This is the foil knife of a pocket corkscrew; it cuts the capsule below a bottle's lip. Datum: its pivot, a 4.95 mm pin. Shut, it points along -x.

It moves between plates 3.0 mm apart and swings 155°. A 2.8 mm thick spring leaf presses on its tang:

- Shut, the pressed leaf lies 4.5 mm from the pin on the -y side, at 21° to the x axis. Further forward, it can take a resting point near (-17, -11).
- Open, it lies 4.7 mm from the pin, along the x axis on the +y side, and its end stands at x = -5.8, where it can stop the blade.
- In between, nothing may push it further than 5.9 mm from the pin.

The pocket ends 58 mm from the pin. Shut, the plates' edge runs from (-55, 2.7) through (-37, 2.2) to (-29, 1.1); the cutting edge hides below it. A thumbnail opens the knife from the near face, above that line. The spring alone must hold it at both ends. Wet use, 50,000 a year.

The tang does the holding, so its shape comes from the leaf. One flat meets the leaf when shut, another when open. The end between them is slanted, which keeps both corners just under 5.9 mm from the pin, and the blade pauses there halfway. A shoulder at x = -5.8 butts on the leaf's end as the open stop. A kick at (-17, -11) lands on the leaf before the teeth can touch steel.

It is blanked from 3 mm strip of 420 stainless, hardened and ground to 2.8 mm at the tang, 0.1 mm clear of each plate. Forward of the tang it thins to 2.1 mm.

The point is 55 mm from the pin and the edge about 37 mm long. A 25° bevel and eight scallops at 3 mm pitch are ground into the far face only, with one formed wheel. The nail nick, 0.85 mm deep, is cut in the near face.

The part in CadQuery (millimetres):

```python
"""Blade."""

from math import radians, sqrt, tan
import cadquery as cq

STRIP = 3  # back spring and blade, as blanked
GROUND = 2.8  # the tang, as ground to run between the plates
PIN_BORE = 5
TANG = 4.7
BLADE_SHOULDER = 5.8
BLADE_THICK, PLUNGE_X, BEVEL = 2.1, -16, 25
POINT, EDGE_END = (-55, 1.2), (-19, -5.5)
TEETH, TOOTH_PITCH, TOOTH_RADIUS, TEETH_START = 8, 3, 2.2, 8  # a formed wheel grinds bevel and scallops into the far face
TOOTH_CENTRE = -sqrt(TOOTH_RADIUS**2 - TOOTH_PITCH**2 / 4)  # neighbouring scallops meet in a point
BLADE_BACK = [(-BLADE_SHOULDER, 8.6, 1), (-13, 9.7, 25), (-36.5, 10.2, 45)]
TANG_END = [(5.6, -2.65, 1.2), (4.3, TANG, 1.6)]  # slanted, so that both corners bend the leaf equally far
BLADE_TANG = [(-19.2, -11.85, 1.8), (-9, -7.6, 4), (-3, -6, 4), *TANG_END, (-BLADE_SHOULDER, TANG, 0.5)]
NICK_AT, NICK_LEAN, NICK_DEPTH, NICK_SLOPE, NICK_CUTTER, NICK_CUTTER_WIDTH = (-37, 6.6), 15, 0.9, 20, 100, 4


def edge_plane():
    """On the blade's point, X along the cutting edge."""
    return cq.Plane(
        origin=(*POINT, BLADE_THICK / 2),
        xDir=cq.Vector(*EDGE_END) - cq.Vector(*POINT),
        normal=(0, 0, 1),
    )


def blade_blank():
    """The blade's outline at full thickness, with its pin bore."""
    corners = BLADE_BACK + [(*POINT, 0), (*EDGE_END, 0)] + BLADE_TANG
    blank = (
        cq.Workplane("XY", origin=(0, 0, -GROUND / 2))
        .polyline([(x, y) for x, y, _ in corners])
        .close()
        .moveTo(0, 0)
        .circle(PIN_BORE / 2)
        .extrude(GROUND)
    )
    for x, y, radius in corners:
        if radius:
            blank = blank.edges(cq.selectors.NearestToPointSelector((x, y, 0))).fillet(radius)
    return blank


def nick_plane():
    """On the face of the cutter that leaves the nail nick's steep wall."""
    return cq.Plane(
        cq.Location((*NICK_AT, BLADE_THICK / 2), (0, 0, 1), NICK_LEAN)
        * cq.Location((0, 0, 0), (1, 0, 0), -90 - NICK_SLOPE)
    )


length, run = (cq.Vector(*EDGE_END) - cq.Vector(*POINT)).Length, 1 / tan(radians(BEVEL))
edge = edge_plane()

flat = (
    cq.Workplane("XY")
    .box(50, 30, STRIP, centered=(False, True, False))
    .translate((PLUNGE_X - 50, 0, BLADE_THICK / 2))
)

bevel = (
    cq.Workplane(cq.Plane(origin=(*EDGE_END, BLADE_THICK / 2), xDir=edge.yDir, normal=edge.xDir))
    .polyline([(0, 0), (0, -STRIP), (STRIP * run, -STRIP)])
    .close()
    .extrude(-2 * length)
)

tooth = cq.Solid.makeCone(
    TOOTH_RADIUS + BLADE_THICK * run, TOOTH_RADIUS, BLADE_THICK, pnt=cq.Vector(0, 0, -BLADE_THICK)
)
teeth = (
    cq.Workplane(edge)
    .pushPoints([(TEETH_START + i * TOOTH_PITCH, TOOTH_CENTRE) for i in range(TEETH)])
    .eachpoint(lambda loc: tooth.moved(loc), useLocalCoordinates=True)
)

nick = (
    cq.Workplane(nick_plane())
    .moveTo(0, NICK_DEPTH - NICK_CUTTER / 2)
    .circle(NICK_CUTTER / 2)
    .extrude(-NICK_CUTTER_WIDTH)
)

result = blade_blank().cut(flat).cut(flat.mirror("XY")).cut(bevel).cut(teeth).cut(nick)
```
